A robot's floor track stands on levelling feet and is held down by M16 studs. This part joins one beam of the track to one stud.

- Beam: square steel tube, 100 mm high with a 10 mm wall. The part is fixed to its upright inner side for good.
- Stud: upright, 30 mm from that side. It may stand up to 4 mm off its place in any direction, as the floor anchors are drilled on site.
- Two nuts lock the part from above and below, each on a washer 40 mm across and 6 mm thick.
- Load: 7.5 kN up or down at the stud, when the arm brakes hard across the track and one stud takes it all.
- Indoors, with coolant mist.
- 2,160 a year.

With the stud 4 mm off its place, the load acts up to 34 mm from the beam, so the root sees 7,500 × 34 = 255,000 N mm. I make the lug 60 mm wide and 20 mm thick: 255,000 / (60 × 20² / 6) = 64 MPa. At 10 mm thick it would be 255 MPa, over the 235 MPa yield of S235.

It is a flat piece in weldable steel, so it is laser-cut, tumbled, welded along its straight 60 mm edge and painted with the beam.

The hole is 24 mm, which gives the M16 stud its 4 mm each way. With the stud hard against one side, the 40 mm washer still overlaps the far edge of the hole by over 3 mm. The two free corners are rounded to 20 mm.

CAD program (FreeCAD, mm):

```python
"""Foot lug. On the inner side of a beam."""

import FreeCAD as App
import Part
from FreeCAD import Vector

LUG = 60

part = Part.makeBox(LUG, LUG, 20, Vector(0, -LUG / 2, -10))
corners = [e for e in part.Edges if abs(e.CenterOfMass.x - LUG) < 0.01 and abs(e.CenterOfMass.z) < 0.01]
part = part.makeFillet(20, corners)
part = part.cut(Part.makeCylinder(24 / 2, 20, Vector(LUG / 2, 0, -10)))

result = part
Part.show(result)
```
